- Closes the hull where a fin shaft comes out, and carries the shaft's bearing and seal.
- Datum: the hull boss's outer face; plus is outward.
- Boss: bore 19 mm; O-ring groove from 20.8 to 26.2 mm across; six M2 inserts on a 32 mm circle; room for 40.8 mm across.
- The shaft is 5 mm and is already fixed to its servo. It may stand up to 0.4 mm off the bore's centre.
- Inside, an 18 mm shaft flange turns with its face at −3.2, and a 7.4 mm hub on it reaches −2.6.
- To be held, from inside outward: bearing 5 × 10 × 3, spacer 1.2 thick, shaft seal for a 10 mm bore, 2.2 wide. A 20 mm cap closes them with four M2 screws on a 15 mm circle.
- The fin's root turns at +8.
- Worst load: 68 N radial on the bearing. Pool water at 1.2 m.
- Ten a year.

The shaft's position is fixed by its servo, so the cover has to adapt. Its pilot is 18.1 mm in the 19 mm bore, and its screw holes are 2.9 mm for M2. Both leave 0.45 mm each way, but the 40 mm rim in its 40.8 mm room stops the cover at 0.4 mm. That is just what the shaft may need, with nothing to spare. The bearing finds the shaft first, and then the six screws are tightened. They sit outside the O-ring, and friction under them holds the 68 N, about 11 N per screw.

Bearing, spacer and seal share one 9.99 mm bore, 6.4 mm deep, so they are in line by themselves. The bearing is a light press fit against a lip 0.6 mm thick, whose 8.4 mm opening clears the turning hub. The inner face ends at −2.4, 0.8 mm from the shaft's flange.

The rim is 40 × 2.5 mm. A 21 mm hub rises to +4.6, with room for the cap's threads.

It is turned from aluminium 6061-T6. Bore, pilot and seal face are cut in one chucking, which keeps them square to each other. The screw holes are drilled in a jig.

The model, in CadQuery:

```python
"""Bearing cover. z = 0 is the face of the hull's boss."""

import cadquery as cq

SERVO_UP = 8.4
LOW_DOWN = 16
COLLAR_H = 1
SPLINE_H = 3.4
SPLINE_TOP = SERVO_UP + COLLAR_H + SPLINE_H
FIN_EARS = LOW_DOWN + 0.4
HORN_FACE = FIN_EARS + SPLINE_TOP + 0.8
SHAFT_FLANGE = 1.8
SHAFT_FLOAT = 0.8  # the shaft slides in its bearing: so much lies between hub and bearing, and between flange and cover
BOSS_BORE = 19
BOSS_FACE = 35
COVER_D, COVER_T, COVER_PCD, COVER_HUB, COVER_INNER = 40, 2.5, 32, 21, HORN_FACE + SHAFT_FLANGE + SHAFT_FLOAT
FIN_BEARING = (5, 10, 3)
COVER_PILOT, COVER_HOLE = BOSS_BORE - 0.9, 2.9  # both leave 0.45 each way, and the room round the rim 0.4; the cover finds the shaft's centre before its screws are tightened
COVER_LIP = FIN_BEARING[1] - 1.6
BEARING_AT, SPACER_T, GLYD_W = 33.2, 1.2, 2.2
COVER_FACE = BEARING_AT + FIN_BEARING[2] + SPACER_T + GLYD_W
CAP_PCD = 15
CAP_TAP = 4.4
SEAT_PRESS = 0.01  # interference of the outer rings, on the diameter
EDGE = 0.4  # chamfers and lead-ins
CORE = {2: 1.6, 2.5: 2.05, 3: 2.5, 4: 3.3}  # tap drills
RUN_OUT = 1


inner, face, seat = (at - BOSS_FACE for at in (COVER_INNER, COVER_FACE, BEARING_AT))
pilot, bore, lip, hub, rim = (d / 2 for d in (COVER_PILOT, FIN_BEARING[1] - SEAT_PRESS, COVER_LIP, COVER_HUB, COVER_D))

half = [
    (lip, inner),
    (pilot - EDGE, inner),
    (pilot, inner + EDGE),
    (pilot, 0),
    (rim, 0),
    (rim, COVER_T - EDGE),
    (rim - EDGE, COVER_T),
    (hub, COVER_T),
    (hub, face),
    (bore + EDGE, face),
    (bore, face - EDGE),
    (bore, seat),
    (lip, seat),
]
cover = cq.Workplane("XZ").polyline(half).close().revolve(360, (0, 0), (0, 1))
cover = (
    cover.faces(">Z").workplane(origin=(0, 0, 0))
    .polarArray(COVER_PCD / 2, 30, 360, 6)
    .hole(COVER_HOLE)
)
# tapped holes
cover = (
    cover.faces(">Z").workplane(origin=(0, 0, 0))
    .polarArray(CAP_PCD / 2, 0, 360, 4)
    .cboreHole(CORE[2], 2, CAP_TAP, CAP_TAP + RUN_OUT)
)

result = cover
```
